- Joins a robot's wheel to its gearmotor shaft, and carries the wheel.
- Datum: the motor's boss face, measured outward along the shaft.
- Shaft: 4 mm, 3.5 over its flat, 12 long, with the flat on the last 10.
- Motor screw heads stand up to 1.4 from the datum, from radius 5.7 outward.
- Wheel: hexagonal socket 11.3 across flats from 21 to 25, then a round socket of 7.7 up to a floor at 30.5. The wheel seats on that floor.
- An M3 screw comes through the floor from outside and reaches 7 beyond it.
- Torque 0.35 N m at stall. Wheel load up to 7.6 N, acting at 23, with a sideways push of up to the same size at 30 from the axis.
- The wheel comes off without disturbing the joint to the shaft.
- Dry indoor use; 1,200 a year.

A hexagonal socket suggests hexagonal bar: 7/16 inch stock is 11.11 across flats and leaves 0.2 of play. The bar's own flats drive the wheel, so no key or milling is needed. C360 brass cuts and taps cleanly, and needs no coating indoors.

The part is 27.5 long. Its 4 mm bore is 9 deep and stops on the shaft's end, which fixes the wheel's place without a gauge. The near end then stands 3 from the boss and clears the screw heads by 1.6. An M3 set screw, 4 from that end, bears on the shaft's flat, which runs the full depth of the bore.

The outer end is turned down to a spigot of 7.5 by 5.8 that centres the wheel. Its face meets the wheel's floor at 30.5. The M3 thread there is 9 deep for 7 of screw. About 6 of solid brass separates the two bores, so removing the wheel leaves the shaft joint alone. Both ends of the hexagon are chamfered.

The model, in CadQuery:

```python
"""Coupler. z = 0 is the motor's end. The bore takes a 4 mm D shaft, whose flat faces +y, and stops on its end. The hexagon drives the wheel."""

import cadquery as cq
import math

M3_CORE = 2.5
LEAD_IN = 0.3
DRILL_POINT = math.tan(math.radians(90 - 118 / 2))
SHAFT_D = 4
COUPLER_AF = 11.113  # 7/16 inch hexagon bar
COUPLER_L = 27.5
COUPLER_FACE_D = 10.8
SPIGOT_D = 7.5
SPIGOT_L = 5.8
COUPLER_BORE_L, COUPLER_TAP_L, COUPLER_CORE_L, SET_SCREW_AT = 9, 9, 11.5, 4

corner, end, shoulder, spigot = COUPLER_AF / math.sqrt(3) + 0.1, COUPLER_L, COUPLER_L - SPIGOT_L, SPIGOT_D / 2
face, core, core_l = COUPLER_FACE_D / 2, M3_CORE / 2, COUPLER_CORE_L

turned = (
    cq.Workplane("XZ")
    .polyline([
        (SHAFT_D / 2 + LEAD_IN, 0), (face, 0), (corner, corner - face),
        (corner, shoulder - corner + face), (face, shoulder), (spigot, shoulder), (spigot, end - LEAD_IN), (spigot - LEAD_IN, end),
        (1.5 + LEAD_IN, end), (1.5, end - LEAD_IN), (1.5, end - COUPLER_TAP_L), (core, end - COUPLER_TAP_L), (core, end - core_l),
        (0, end - core_l - core * DRILL_POINT), (0, COUPLER_BORE_L), (SHAFT_D / 2, COUPLER_BORE_L), (SHAFT_D / 2, LEAD_IN),
    ])
    .close()
    .revolve(360, (0, 0), (0, 1))
)
set_screw = cq.Workplane("XZ").center(0, SET_SCREW_AT).circle(1.5).extrude(-corner)

coupler = (
    cq.Workplane("XY")
    .polygon(6, 2 * COUPLER_AF / math.sqrt(3))
    .extrude(end)
    .intersect(turned)
    .cut(set_screw)
)

result = coupler
```
